This floor stiffens the thin belly skin of a drone between two lengthwise walls, and holds the circuit boards' posts and the camera plate.

Positions are x, y in mm from the wing joint on the centre line, y forward:
- wall faces at x ±60.5; a cross beam's rear face at y 554;
- two more beams cross above at y ±15 and leave 3 mm of height;
- eight posts with 5 mm spigots: (±31; 64, 216) and (±26; −123, −35);
- four M4 pronged nuts with 5.5 mm barrels: (±42; 422, 518);
- an 8 mm lead hole in the skin at (0, 512), and drains at (0, 140) and (0, −79) that must stay open;
- payload 0.5 kg; a hard landing makes that 38 N.

Ten aircraft a year need one each. Weight counts.

The loads are small: 38 N over four nuts is under 10 N each. The floor's real work is to keep a flexible skin flat and to hold twelve fixings in place. A single laser-cut sheet of 3 mm plywood does both, passes under the cross beams, and sets all the holes in one cut.

It fills the 121 mm between the walls. It runs from y −140 to 536, which leaves 17 or 18 mm beyond the last post and the last nut.

Six windows, each 100 mm wide with 12 mm corners, take out most of the weight. They leave a 10.5 mm strip along each wall, and cross strips wherever posts or nuts sit. Two of the windows also keep the drains open. Post holes are 5.2 mm for a glued spigot of 5, nut holes are 5.5 mm, and the camera's lead has its own 8 mm hole.

The part in FreeCAD (millimetres):

```python
"""Keel floor."""

import FreeCAD as App
import Part
from FreeCAD import Vector

PLY = 3
WALL_X = 62
FLOOR = (-140, 536)
POWER_BOARD, POWER_Y = (70, 160), 140
AUTOPILOT, AUTOPILOT_Y = (60, 96), -79
BOARD_EDGE = 4
PAYLOAD_Y, PAYLOAD_SCREW, CAMERA_LEAD = 470, (42, 48), 42


def corners(x, y):
    return [(sx * x, sy * y) for sy in (1, -1) for sx in (1, -1)]


def hole(x, y, radius):
    return Part.makeCylinder(radius, PLY, Vector(x, y, 0))


def window(y, width, length, radius):
    box = Part.makeBox(width, length, PLY, Vector(-width / 2, y - length / 2, 0))
    return box.makeFillet(radius, [e for e in box.Edges if e.BoundBox.ZLength > PLY / 2])


POWER_POSTS = [(x, POWER_Y + y) for x, y in corners(POWER_BOARD[0] / 2 - BOARD_EDGE, POWER_BOARD[1] / 2 - BOARD_EDGE)]
AUTOPILOT_POSTS = [(x, AUTOPILOT_Y + y) for x, y in corners(AUTOPILOT[0] / 2 - BOARD_EDGE, AUTOPILOT[1] / 2 - BOARD_EDGE)]
PAYLOAD_SCREWS = [(x, PAYLOAD_Y + y) for x, y in corners(*PAYLOAD_SCREW)]

width = 2 * WALL_X - PLY
part = Part.makeBox(width, FLOOR[1] - FLOOR[0], PLY, Vector(-width / 2, FLOOR[0], 0))

cuts = [hole(0, PAYLOAD_Y + CAMERA_LEAD, 4)]
cuts += [hole(x, y, 2.75) for x, y in PAYLOAD_SCREWS]
cuts += [hole(x, y, 2.6) for x, y in POWER_POSTS + AUTOPILOT_POSTS]
for y, width, length in [(POWER_Y, 100, 128), (PAYLOAD_Y - 3, 100, 62), (272, 100, 84), (364, 100, 84), (AUTOPILOT_Y, 100, 64), (15, 100, 72)]:
    cuts.append(window(y, width, length, 12))

result = part.cut(cuts)
Part.show(result)
```
